This body joins a 16 mm hydraulic chuck to an HSK-A63 spindle and holds its oil at up to 1,400 bar, at 25,000 rpm and G2.5; 2,000 are needed a year. Measured ahead of the flange face, it carries on its axis an M18 x 1 coolant tube, a length stop (M8 x 1, 9.8 mm collar, tail at 22 mm, 10 mm travel) and an expansion sleeve from 44 to 90 mm, with 19.37 mm lands, oil-side shoulders at 49 and 85.2 mm, and a 28.47 mm front flange with its back at 87.7 mm. At 33 mm, on a line 11.5 mm beside the axis, an M10 x 1 screw drives a 7.97 mm piston 3.5 mm, until the screw's 8.7 mm cone, 30° a side, lands; a 4.5 mm ball under an M6 x 10 set screw shuts the fill port, a 10 mm data chip sits in the flange, and the tool changer leaves 53 mm diameter out to 42 mm.

H13 bar is turned, milled and drilled soft, then brazed to the sleeve and hardened in one furnace run. Taper, face and cylinder are finished afterwards.

Two galleries, 23.5 mm across, lie at the ends of the oil chamber. Their square flanks lie at 49 and 85.2 mm, flush with the sleeve's shoulders, so each braze ends in a flat wall. The nose is about 35.4 mm across at the front gallery, where 1,400 bar gives a hoop stress of 360 MPa.

A 2 mm duct, slanted by 20°, links the rear gallery to the cylinder's sump. It is eroded through the open seat, so it needs no plug. The 8 mm cylinder ends in an 8.4 mm sump, which lets the hone run out. Its 30° mouth leads the seal in and stops the screw.

The collar is 50 mm across, inside the changer's 53 mm. Two 7 mm holes offset most of the unbalance from the side bores and slots.

CAD program (build123d, mm):

```python
"""Body."""

from math import cos, radians, sin, tan
from build123d import *

TAPER_D, TAPER_GAUGE, TAPER_RATIO, TAPER_L, TAPER_EDGE = 48.01, -6.3, 9.98, 32, 1
RELIEF_D, RELIEF_L = 47.4, 2.5  # wheel relief at the flange face
FLANGE_D, FLANGE_L = 63, 26
VEE_Z, VEE_ANGLE, VEE_ROOT_D, VEE_ROOT_W, VEE_PIN_D, VEE_OVER_PINS = 18, 30, 55, 3.75, 7, 72.3
DRIVE_W, DRIVE_FLOOR_R, DRIVE_CORNER_X, DRIVE_CORNER_R, DRIVE_FLARE = 12.54, 1.5, 21.7, 3, 15
DRIVE_SLOTS = {0: 6, 180: 10}  # bearing: depth
FLANGE_SLOTS = {0: 16, 180: 18}  # bearing: width
SLOT_FLOOR, SLOT_TIP = 26.5, 5
NOTCH_AT, NOTCH_TIP, NOTCH_END_R, NOTCH_FLOOR_R = 20, 4, 8, 1
CROSS_D, CROSS_Z, CROSS_SINK_D = 7.5, -9, 9
BALANCE_D, BALANCE_DEPTH, BALANCE_BEARING, POCKET_Z = 7, 2.5, 61.5, 7
COUNTER_DEPTH, COUNTER_BEARING, COUNTER_Z = 3.8, 156, 34  # a second balancing hole, for the filled chuck with its screw home
CHIP_D, CHIP_DEPTH, CHIP_BEARING = 10, 5, 270  # pocket for a DIN 69873 data chip
CAVITY_D, CAVITY_FLOOR, CAVITY_CORNER, UNDERCUT_D, UNDERCUT_R = 34, 10, 1.5, 40, 8  # room for the spindle's gripper
SHOULDER_D, SHOULDER_Z, SHOULDER_ANGLE = 37, -18.13, 30  # clamping shoulder
TUBE_THREAD, TUBE_FLOOR, TUBE_RELIEF_D, TUBE_RELIEF_W = 18, 22, 19.2, 3.5  # M18 x 1 for a DIN 69895 coolant tube
PROJECTION = 90
LAND_H = 0.3
COLLAR_D, COLLAR_END, CONE_ANGLE, COLLAR_BLEND = 50, 41, 30, 0.8
NOSE_D, NOSE_TAPER_Z, NOSE_TIP_D, NOSE_CHAMFER = 38, 63, 35, 1.8
RING_Z, RING_R, RING_DEPTH = (53, 59), 1.5, 0.4
EDGE, RIM, SEAM = 0.5, 0.3, 0.2  # chamfers
CORNER, BLEND = 0.5, 1  # radii of inside corners, against cracks in the quench
BORE_D, SLEEVE_FLANGE_D = 16, 28.5
SLEEVE_L = 46
SLEEVE_FLANGE_L = 2
SEAT_D = 19.4
FRONT_LAND = 2.5
REAR_LAND = 5
WELL_D, WELL_FLOOR = 17, 41  # room behind the sleeve
GALLERY_D, GALLERY_W, GALLERY_RAMP = 23.5, 2, 1  # a ring groove at each end of the oil chamber
DUCT_D, DUCT_ANGLE, DUCT_BEARING, DUCT_L = 2, 20, -51, 15  # eroded from the rear gallery to the cylinder's sump
PITCH = 1
TAP_LEAD = 3
POINT_ANGLE = 31  # the slope that a 118 degree drill leaves
UNIT_X, UNIT_Z, MOUTH_D, MOUTH_FLOOR = 11.5, 33, 12, 17
SCREW_D = 10
SCREW_TOP = 21
SCREW_L = 16
DOG_L = 6
STROKE = 3.5
CYLINDER_D, CYLINDER_END, SUMP_D, SUMP_END, SUMP_DRILL_D = 8, -11, 8.4, -15, 7.6  # the sump lets the hone run out
LEAD_IN_ANGLE, DOG_FACE_D = 30, 7.7  # the cone that leads the seal into the cylinder is also the screw's stop
FILL_Y, FILL_D, FILL_END, FILL_MOUTH_D, FILL_MOUTH_FLOOR = -13, 3.3, -7.6, 8, 18
BALL_D, BALL_AT, BALL_SEAT_ANGLE = 4.5, 5.5, 30  # the ball lies on a lapped cone
PLUG_D = 6
PLUG_L = 10
PLUG_DOG_L = 3
STOP_D = 8
STOP_TRAVEL = 10
GUIDE_D = 10
STOP_COLLAR_L = 3
POINT = tan(radians(POINT_ANGLE))
LEAD_IN = 1 / tan(radians(LEAD_IN_ANGLE))
NOSE_END = PROJECTION - LAND_H
SLEEVE_END = PROJECTION - SLEEVE_L
CHAMBER_END = SLEEVE_END + REAR_LAND
SEAT_MOUTH = NOSE_END - SLEEVE_FLANGE_L
CHAMBER_FRONT = SEAT_MOUTH - FRONT_LAND
PISTON_TOP = SCREW_TOP - SCREW_L
SHOULDER_APEX = PISTON_TOP - STROKE - DOG_FACE_D / 2 * LEAD_IN
THREAD_END = PISTON_TOP - STROKE + DOG_L - TAP_LEAD
BALL_SEAT = 1 / tan(radians(BALL_SEAT_ANGLE))
BALL_APEX = BALL_AT - BALL_D / 2 / sin(radians(BALL_SEAT_ANGLE))
PLUG_TOP = BALL_AT + BALL_D / 2 + PLUG_L
PLUG_THREAD_END = PLUG_TOP - PLUG_L + PLUG_DOG_L - TAP_LEAD
STOP_AT = TUBE_FLOOR + STOP_COLLAR_L
GUIDE_END = STOP_AT + STOP_TRAVEL


def radial(bearing, r, z):
    """A frame r from the axis whose z points outward and whose y points toward the tool."""
    return Rot(0, 0, bearing) * Plane.YZ.offset(r).location * Pos(0, z)


BALANCE_HOLES = [(radial(BALANCE_BEARING, FLANGE_D / 2, POCKET_Z), BALANCE_DEPTH), (radial(COUNTER_BEARING, COLLAR_D / 2, COUNTER_Z), COUNTER_DEPTH)]
CHIP = radial(CHIP_BEARING, FLANGE_D / 2, POCKET_Z)
UNIT = Pos(UNIT_X, 0) * radial(90, 0, UNIT_Z)
FILL = Pos(0, FILL_Y) * radial(180, 0, UNIT_Z)
DUCT = Rot(0, 0, DUCT_BEARING) * Pos(GALLERY_D / 2, 0, CHAMBER_END) * Rot(0, -DUCT_ANGLE, 0)


def section(points, plane=Plane.XZ):
    """The sketch inside points (u, v), or (u, v, radius) where the corner is round."""
    with BuildSketch(plane) as outline:
        Polygon(*[p[:2] for p in points], align=None)
        for u, v, radius in (p for p in points if len(p) == 3):
            fillet(outline.vertices().sort_by_distance((u, v, 0))[0], radius)
    return outline.sketch


def taper_r(z):
    return (TAPER_D + (z - TAPER_GAUGE) / TAPER_RATIO) / 2


def shank_profile(stock=0):
    """Taper, wheel relief and flange face, from the small end; stock is left for grinding."""
    return [(taper_r(-TAPER_L) + stock, -TAPER_L, TAPER_EDGE), (taper_r(-RELIEF_L) + stock, -RELIEF_L),
            (RELIEF_D / 2, -RELIEF_L / 2, BLEND), (RELIEF_D / 2, -stock, CORNER),
            (FLANGE_D / 2 - EDGE - stock, -stock), (FLANGE_D / 2, EDGE)]


def vee_profile():
    """The gripper groove, whose flanks touch the gauge pins."""
    slope = tan(radians(VEE_ANGLE))
    apex = (VEE_OVER_PINS - VEE_PIN_D) / 2 - VEE_PIN_D / 2 / sin(radians(VEE_ANGLE))
    flank = [(FLANGE_D / 2, (FLANGE_D / 2 - apex) * slope), (apex + VEE_ROOT_W / 2 / slope, VEE_ROOT_W / 2),
             (VEE_ROOT_D / 2, VEE_ROOT_W / 2, CORNER)]
    return [(r, VEE_Z + side * half, *corner) for side in (-1, 1) for r, half, *corner in flank[::-side]]


def nose_profile():
    """Nose, cone, collar and the flange's front, from the tool end."""
    root = COLLAR_END + (COLLAR_D - NOSE_D) / 2 * tan(radians(CONE_ANGLE))
    return [(NOSE_TIP_D / 2 - NOSE_CHAMFER, NOSE_END), (NOSE_TIP_D / 2, NOSE_END - NOSE_CHAMFER), (NOSE_D / 2, NOSE_TAPER_Z),
            (NOSE_D / 2, root, CORNER), (COLLAR_D / 2, COLLAR_END, COLLAR_BLEND), (COLLAR_D / 2, FLANGE_L, COLLAR_BLEND),
            (FLANGE_D / 2 - RIM, FLANGE_L), (FLANGE_D / 2, FLANGE_L - RIM)]


def undercut_profile(stock=0):
    """Clamping shoulder, undercut, and the rounded run back to the bore; stock is left on the shoulder for grinding."""
    inner, outer = (SHOULDER_Z + stock + (d - SHOULDER_D) / 2 * tan(radians(SHOULDER_ANGLE)) for d in (CAVITY_D, UNDERCUT_D))
    return [(CAVITY_D / 2, inner), (UNDERCUT_D / 2, outer, BLEND), (UNDERCUT_D / 2, -UNDERCUT_R / 2, UNDERCUT_R), (CAVITY_D / 2, 0)]


def cavity_profile(undercut=()):
    """The hollow of the taper, from its mouth to the coolant tube's thread."""
    return [(CAVITY_D / 2 + TAPER_EDGE, -TAPER_L), (CAVITY_D / 2, TAPER_EDGE - TAPER_L), *undercut,
            (CAVITY_D / 2, CAVITY_FLOOR, CAVITY_CORNER), (TUBE_THREAD / 2 + RIM, CAVITY_FLOOR), (TUBE_THREAD / 2, CAVITY_FLOOR + RIM)]


def tube_relief_profile(bore=TUBE_THREAD):
    start = TUBE_FLOOR - TUBE_RELIEF_W
    return [(bore / 2, start), (TUBE_RELIEF_D / 2, start, CORNER), (TUBE_RELIEF_D / 2, TUBE_FLOOR, CORNER), (bore / 2, TUBE_FLOOR)]


def guide_profile():
    """The bore in which the length stop's collar runs, with a lead-in for its O-ring."""
    return [(GUIDE_D / 2 + RIM, TUBE_FLOOR), (GUIDE_D / 2, TUBE_FLOOR + RIM * LEAD_IN), (GUIDE_D / 2, GUIDE_END)]


def gallery_profiles():
    """Front and rear gallery. Each has a square flank, flush with the sleeve's shoulder, so that the braze ends
    in a flat wall and not in a notch that the oil would peel open. The duct opens into the rear one opposite its ramp."""
    seat, root = SEAT_D / 2, GALLERY_D / 2
    front, rear = CHAMBER_FRONT - GALLERY_W, CHAMBER_END + GALLERY_W
    return ([(seat, CHAMBER_FRONT), (root, CHAMBER_FRONT, CORNER), (root, front, CORNER), (seat, front)],
            [(seat, rear + GALLERY_RAMP), (root, rear, CORNER), (root, CHAMBER_END, CORNER), (seat, CHAMBER_END)])


def seat_profile(front_gallery=(), rear_gallery=()):
    """The sleeve's seat, from the nose's face to the floor of the well."""
    return [(SLEEVE_FLANGE_D / 2 + SEAM, NOSE_END), (SLEEVE_FLANGE_D / 2, NOSE_END - SEAM), (SLEEVE_FLANGE_D / 2, SEAT_MOUTH, CORNER),
            (SEAT_D / 2 + EDGE, SEAT_MOUTH), (SEAT_D / 2, SEAT_MOUTH - EDGE), *front_gallery, *rear_gallery,
            (SEAT_D / 2, SLEEVE_END - EDGE, CORNER), (WELL_D / 2, SLEEVE_END - EDGE), (WELL_D / 2, WELL_FLOOR, CORNER),
            (BORE_D / 2 - EDGE, WELL_FLOOR)]


def cylinder_profile():
    """Mouth, thread, lead-in cone, honed cylinder and sump."""
    core = (SCREW_D - PITCH) / 2
    return [(0, FLANGE_D / 2), (MOUTH_D / 2, FLANGE_D / 2), (MOUTH_D / 2, MOUTH_FLOOR, CORNER), (SCREW_D / 2, MOUTH_FLOOR),
            (SCREW_D / 2, THREAD_END), (core, THREAD_END), (core, SHOULDER_APEX + core * LEAD_IN),
            (CYLINDER_D / 2, SHOULDER_APEX + CYLINDER_D / 2 * LEAD_IN), (CYLINDER_D / 2, CYLINDER_END), (SUMP_D / 2, CYLINDER_END),
            (SUMP_D / 2, SUMP_END), (SUMP_DRILL_D / 2, SUMP_END), (0, SUMP_END - SUMP_DRILL_D / 2 * POINT)]


def ball_seat_profile():
    return [(r, BALL_APEX + r * BALL_SEAT) for r in ((PLUG_D - PITCH) / 2, FILL_D / 2)]


def fill_profile():
    """Spot face, thread, ball seat and the bore that leads to the sump."""
    return [(0, COLLAR_D / 2), (FILL_MOUTH_D / 2, COLLAR_D / 2), (FILL_MOUTH_D / 2, FILL_MOUTH_FLOOR, CORNER),
            (PLUG_D / 2, FILL_MOUTH_FLOOR), (PLUG_D / 2, PLUG_THREAD_END), ((PLUG_D - PITCH) / 2, PLUG_THREAD_END),
            *ball_seat_profile(), (FILL_D / 2, FILL_END), (0, FILL_END)]


def balance_profile(depth):
    r = BALANCE_D / 2
    return [(0, 0), (r + EDGE, 0), (r, -EDGE), (r, -depth), (0, -depth - r * POINT)]


def chip_profile():
    return [(0, 0), (CHIP_D / 2, 0), (CHIP_D / 2, -CHIP_DEPTH, RIM), (0, -CHIP_DEPTH)]


def drive_slot():
    """The room of a drive slot, above its floor: two driving flanks with rounded outer corners."""
    flare, run = radians(DRIVE_FLARE), DRIVE_W / 2
    x, y = DRIVE_CORNER_X - run * sin(flare), DRIVE_W / 2 + run * cos(flare)
    side = [(CAVITY_D / 4, DRIVE_W / 2), (DRIVE_CORNER_X, DRIVE_W / 2, DRIVE_CORNER_R), (x, y), (FLANGE_D / 2, y)]
    with BuildPart() as room:
        extrude(section(side + [(u, -v, *corner) for u, v, *corner in side[::-1]], Plane.XY), amount=TAPER_L, dir=(0, 0, 1))
        fillet(room.edges().group_by(Axis.Z)[0], DRIVE_FLOOR_R)
    return room.part


def flange_slot(width, floor_radius):
    """The room of a slot, above its floor: a round end at the origin, running out of the flange along y."""
    with BuildPart() as room:
        with BuildSketch():
            SlotOverall(FLANGE_L + width / 2, width, rotation=90, align=(Align.MIN, Align.CENTER))
        extrude(amount=width / 2)
        fillet(room.edges().group_by(Axis.Z)[0], floor_radius)
    return room.part


def on_flange_rim(edge):
    """Whether an edge lies in the flange's outside and isn't one of its circles."""
    radii = [Vector(point.X, point.Y).length for point in edge.positions((0, 0.5, 1))]
    return min(radii) > FLANGE_D / 2 - 0.01 and edge.bounding_box().size.Z > RIM


outside = shank_profile() + vee_profile() + nose_profile()[::-1]
stop_bore = guide_profile() + [(STOP_D / 2, GUIDE_END), (STOP_D / 2, WELL_FLOOR)]
inside = cavity_profile(undercut_profile()) + tube_relief_profile() + stop_bore + seat_profile(*gallery_profiles())[::-1]
balance_holes = [(frame, balance_profile(depth)) for frame, depth in BALANCE_HOLES]
with BuildPart() as body:
    revolve(section(outside + inside[::-1]), Axis.Z)
    with Locations(*[(0, 0, z) for z in RING_Z]):
        Torus(NOSE_D / 2 - RING_DEPTH + RING_R, RING_R, mode=Mode.SUBTRACT)
    for bearing, width in FLANGE_SLOTS.items():
        with Locations(radial(bearing, SLOT_FLOOR, SLOT_TIP)):
            add(flange_slot(width, CORNER), mode=Mode.SUBTRACT)
    chamfer(body.edges().filter_by(on_flange_rim), RIM)
    with Locations(radial(0, NOTCH_AT, NOTCH_TIP) * Pos(NOTCH_AT + NOTCH_END_R, 0)):
        add(flange_slot(2 * NOTCH_END_R, NOTCH_FLOOR_R), mode=Mode.SUBTRACT)
    for bearing, depth in DRIVE_SLOTS.items():
        with Locations(Pos(0, 0, depth - TAPER_L) * Rot(180, 0, bearing)):
            add(drive_slot(), mode=Mode.SUBTRACT)
        with Locations(radial(bearing, taper_r(CROSS_Z) + RIM, CROSS_Z)):
            CounterSinkHole(CROSS_D / 2, CROSS_SINK_D / 2, depth=CAVITY_D / 2, counter_sink_angle=90)
    for frame, hole in *balance_holes, (CHIP, chip_profile()), (UNIT, cylinder_profile()), (FILL, fill_profile()):
        revolve(frame * section(hole), Axis(frame), mode=Mode.SUBTRACT)
    with Locations(DUCT):
        Cylinder(DUCT_D / 2, 2 * DUCT_L, mode=Mode.SUBTRACT)

result = body.part
```
